We need a stiffener for the corners of a robot pedestal. The pedestal is an upright steel pipe, 609.6 mm outside with a 17.48 mm wall, welded all round to a square plate at each end. The top plate is 880 mm square and 29 mm thick; the floor plate is 1,100 mm square.

The part stands in the plane through the pipe's axis and a plate corner, and fills the angle between pipe and plate. Measured from the pipe's axis, the top plate ends 617 mm out along that diagonal. Two M24 bolts pull on the plate 397 mm out, 52 mm to either side of the part's plane. In an emergency stop the pair pulls or pushes with about 39 kN, and smaller loads repeat through three shifts a day. One design must serve both plates.

Each pedestal takes eight, so 8,000 a year. The hall is hosed down.

The bolts pull 397 − 305 = 92 mm outside the pipe, so each corner bends with 39 kN × 92 mm = 3.6 kNm. A triangular rib of 12.7 mm S235 plate, laser-cut and fillet-welded all round, takes that in its own plane.

It runs 260 mm along the pipe. Of that, 248 mm touches the wall, and even without the plate's help the stress there is 3.6 kNm / (12.7 × 248² / 6) = 28 MPa. Along the plate it reaches 285 mm, well past the bolts, and ends 590 mm from the axis, 27 mm inside the top plate's corner.

The inner corner is cut off by 12 mm to clear the weld between pipe and plate. The two tips end in blunt noses, 12 mm high at the plate and 10 mm wide at the pipe, so the weld can run round them without burning away a thin point. The flat outline has no handed side, so one cut part fits top and bottom.

The part in OpenSCAD (millimetres):

```openscad
// Corner gusset. The origin is the corner between pipe and plate, 304.8 out from the pipe's axis:
// x runs outward along the plate, y along the pipe away from the plate, and z through the thickness.

$fn = 96;

GUSSET_THICK = 12.7;
reach = 285;
drop = 260;

module gusset(reach, drop) {
    linear_extrude(GUSSET_THICK)
        polygon([[12, 0], [reach, 0], [reach, 12], [10, drop], [0, drop], [0, 12]]);
}

gusset(reach, drop);
```
